Design the front cover of a semi-rotary hand pump. It closes the chamber, carries the shaft's front end and houses its seal. Heights are from the face where it seats on the body.

- Body: bore Ø166 H7; chamber to end 5 mm below the seat, exactly, since it sets the wing's play; rim Ø212 with six M8 threads on Ø190, the first 30° from the inlet, for screws 20 mm long reaching 12 mm in
- O-ring 165 × 2 in the body's recess, Ø171.5 × 1.5
- Shaft Ø21.96
- Seal: five rings of 5 mm square braid, each pressed to 4.4 mm, under a ring Ø31.7 × 13; the nut above is M45×2, 30 mm deep inside, and needs 6 mm of take-up
- Lever underside at 87 mm
- An M8 × 20 drain plug with a Ø14 washer, opening into a working room; a divider fills 35° either side of the inlet
- 2 bar, with a factor of 4; outdoors
- 3,000 a year

Three jobs meet here: closing the chamber to an exact depth, guiding the shaft and sealing it. Grey iron, sand-cast and turned on both sides, does all three in one piece.

A spigot Ø165.96, 5 mm deep, centres the cover. Its rim seats iron on iron, so no gasket thickness enters the chamber's depth; the O-ring seals round the spigot.

The panel is 11.5 mm thick with the spigot. As a plain disc it would see 1.24 × 0.2 × (83 / 11.5)² = 13 MPa. Six ribs, each running toward a screw, and a raised ring stiffen it further.

The shaft runs in a bore 23 mm long. Above it the stuffing box is Ø32 and 29 mm deep, room for 22 mm of pressed packing and the start of the gland ring. A 4 mm relief lets the M45×2 tool run out.

The drain boss sits 57 mm from the axis, 48° from the inlet, clear of the divider.

The part in CadQuery (millimetres):

```python
"""Cover. It seats on the body at z = 0, and the inlet lies toward -x, at 180 degrees."""

import math

import cadquery as cq

bore_d = 166
shaft_d = 22
run_play = 0.04
lead_in = 0.5  # chamfer on the spigot and the shaft's bore
spigot_h = 5
bolt_hole = 9
screw_r, screw_d, screw_count = 95, 8, 6
cover_d, cover_t = 216, 8
ring_d, ring_bore, ring_z, ring_edge, panel_z = 172, 148, 12, 2.5, 6.5
rib_w, rib_foot, rib_z, flank = 11, 15.5, 11.5, 3.5  # flank: how far ring and collar spread toward the panel
collar_d, collar_z, collar_edge = 64, 17, 2.5
gland_d = 45
gland_z = 47
relief_w = 4
box_d = 32
box_z = 18
plug_r, plug_angle, plug_boss_d = 57, 228, 19
plug_place = (plug_r * math.cos(math.radians(plug_angle)), plug_r * math.sin(math.radians(plug_angle)))


def profile(points, rounds=()):
    """A closed section through the points; rounds: (index of a point, radius)."""
    section = cq.Sketch().polygon([*points, points[0]])
    for index, radius in rounds:
        corner = cq.selectors.NearestToPointSelector((*points[index], 0))
        section = section.reset().vertices(corner).fillet(radius)
    return section.reset()


def turned(points, rounds=()):
    """A solid of revolution about z through (radius, z) points; rounds: (index of a point, radius)."""
    return cq.Workplane("XZ").placeSketch(profile(points, rounds)).revolve(360, (0, 0, 0), (0, 1, 0))


def cover_face():
    """The cast face of the cover: ring, six ribs, collar and plug boss."""
    part = turned([(0, 0), (ring_d / 2 + 2, 0), (ring_d / 2 + 1, ring_z), (ring_bore / 2, ring_z), (ring_bore / 2 - flank, panel_z), (collar_d / 2 + flank, panel_z),
                   (collar_d / 2, collar_z), (0, collar_z)], [(3, 3), (4, 2), (5, 2), (6, collar_edge)])
    side = [(rib_foot / 2 + 2, 1), (rib_foot / 2 + 2, panel_z), (rib_foot / 2, panel_z), (rib_w / 2, rib_z)]
    section = profile([*side, *[(-y, z) for y, z in reversed(side)]], [(3, 4), (4, 4), (2, 2), (5, 2)])
    rib = cq.Workplane("YZ").placeSketch(section).extrude(ring_bore / 2 + 2)
    for i in range(screw_count):
        part = part.union(rib.rotate((0, 0, 0), (0, 0, 1), 30 + i * 360 / screw_count))
    plug_boss = turned([(0, 1), (plug_boss_d / 2 + 3, 1), (plug_boss_d / 2, collar_z), (0, collar_z)], [(2, 1.5)])
    return part.union(plug_boss.translate((*plug_place, 0)))


spigot, boss, relief = (bore_d - run_play) / 2, gland_d / 2, gland_d / 2 - 1.5
part = (
    cover_face()
    .intersect(turned([(0, 0), (ring_d / 2, 0), (ring_d / 2, ring_z), (ring_bore / 2, ring_z), (ring_bore / 2, collar_z), (0, collar_z)], [(2, ring_edge)]))
    .union(turned([(0, -spigot_h), (spigot - lead_in, -spigot_h), (spigot, lead_in - spigot_h), (spigot, 0), (cover_d / 2, 0),
                   (cover_d / 2, cover_t - 1), (cover_d / 2 - 1, cover_t), (ring_d / 2 - 2, cover_t), (ring_d / 2 - 2, 1), (0, 1)]))
    .union(turned([(0, collar_z), (relief, collar_z), (relief, collar_z + relief_w), (boss, collar_z + relief_w),
                   (boss, gland_z - 1.5), (relief, gland_z), (0, gland_z)]))
    .cut(turned([(0, -spigot_h), (shaft_d / 2 + lead_in, -spigot_h), (shaft_d / 2, lead_in - spigot_h), (shaft_d / 2, box_z), (box_d / 2, box_z),
                 (box_d / 2, gland_z - 1), (box_d / 2 + 1, gland_z), (0, gland_z)]))
)

result = (
    part.copyWorkplane(cq.Workplane("XY", origin=(0, 0, gland_z)))
    .polarArray(screw_r, 30, 360, screw_count)
    .hole(bolt_hole)
    .pushPoints([plug_place])
    .hole(screw_d)
)
```
